Inside a robot's torso one fan draws room air in through a grille in the flank, and another blows it out on the far side. Between fan and grille there is a gap, and without a duct warm air would circle back inside.

What it joins, measured outward from the fan's outer face:
- Fan: 60 × 60 mm, air passage 57 mm, four corner holes for M4 screws 50 mm apart. The screws pass through the fan into the frame, with button heads 7.6 mm across.
- Shell: a flat inner wall, 21.4 mm away at the nearest, with the grille's slots within a 60 mm circle. It goes on afterwards from the front or rear, and must not rub.

Air flow is about 16 m³/h, at up to 45 °C. The duct carries no load but its own weight. Build 100 a year; the same piece should do for intake and exhaust.

With no load and 100 pieces a year, this is a job for sintered nylon: PA12, straight from the printer, with no tool.

A straight round tube keeps the fan's 57 mm passage all the way, so it adds no step for the air in either direction. Its outside is 59.5 mm, which makes the wall 1.25 mm. It is 20.5 mm long and stops 0.9 mm short of the shell at the nearest point: close enough to keep most of the air in the grille, yet free when the shell slides on.

A square flange, 60 × 60 × 2.5 mm, sits on the fan and shares its four screws, so no other fixing is needed. The screw heads stand in the corners, about 1.8 mm clear of the tube.

The model, in build123d:

```python
"""Fan duct. The fan's screws hold its flange; its mouth ends just inside the shell's grille.

z points outward from the fan's inner face, so the duct starts at z = 15, on the fan's outer face."""

import math
from build123d import *

CLEAR = {2: 2.4, 2.5: 2.9, 3: 3.4, 4: 4.5, 5: 5.5, 6: 6.6, 8: 9}  # ISO 273, medium
FLANGE_T = 2.5
FAN = 60
FAN_T = 15
FAN_PITCH = 50
DUCT_L = 20.5
DUCT_WALL = 1.5
DOWN = (Align.CENTER, Align.CENTER, Align.MAX)
UP = (Align.CENTER, Align.CENTER, Align.MIN)
X, Y, Z = Vector(1, 0, 0), Vector(0, 1, 0), Vector(0, 0, 1)
SIDES = (1, -1)


def holes(places, d, depth):
    with Locations(*places):
        Cylinder(d / 2, depth, align=DOWN, mode=Mode.SUBTRACT)


def bosses(places, d, height):
    with Locations(*places):
        Cylinder(d / 2, height, align=UP)


def outline(corners):
    """A face from corners (a, b) or (a, b, radius)."""
    points, arcs = [Vector(*c[:2]) for c in corners], []
    for k, (corner, here) in enumerate(zip(corners, points)):
        back, on = (points[k - 1] - here).normalized(), (points[(k + 1) % len(points)] - here).normalized()
        radius, half = corner[2] if len(corner) > 2 else 0, math.radians(back.get_angle(on)) / 2
        arcs.append((here + back * radius / math.tan(half), here + (back + on).normalized() * radius * (1 / math.sin(half) - 1), here + on * radius / math.tan(half)) if radius else (here,))
    return closed(arcs)


def closed(arcs):
    edges = []
    for arc, following in zip(arcs, [*arcs[1:], arcs[0]]):
        edges += [Edge.make_three_point_arc(*arc)] if len(arc) == 3 else []
        edges += [Edge.make_line(arc[-1], following[0])] if (arc[-1] - following[0]).length > 1e-6 else []
    return Face(Wire(edges))


def rect(a, b, radius=0):
    return outline([(a[0], b[0], radius), (a[1], b[0], radius), (a[1], b[1], radius), (a[0], b[1], radius)])


def slab(face, axis, span, mode=Mode.ADD):
    """Extrudes an outline, or several, along X (drawn in y, z), Y (in x, z) or Z (in x, y) over span."""
    plane = Plane.YZ if axis is X else Plane.XZ if axis is Y else Plane.XY
    faces = face if isinstance(face, list) else [face]
    extrude([(plane * f).translate(axis * span[0]) for f in faces], span[1] - span[0], dir=axis, mode=mode)


FAN_SCREWS = [Pos(a * FAN_PITCH / 2, b * FAN_PITCH / 2, FAN_T) for a in SIDES for b in SIDES]

with BuildPart() as duct:
    slab(rect((-FAN / 2, FAN / 2), (-FAN / 2, FAN / 2), 4), Z, (FAN_T, FAN_T + FLANGE_T))
    bosses([Pos(0, 0, FAN_T)], FAN - 0.5, DUCT_L)
    Hole(FAN / 2 - DUCT_WALL)
    holes([Pos(0, 0, FLANGE_T) * p for p in FAN_SCREWS], CLEAR[4], FLANGE_T)

result = duct.part
```
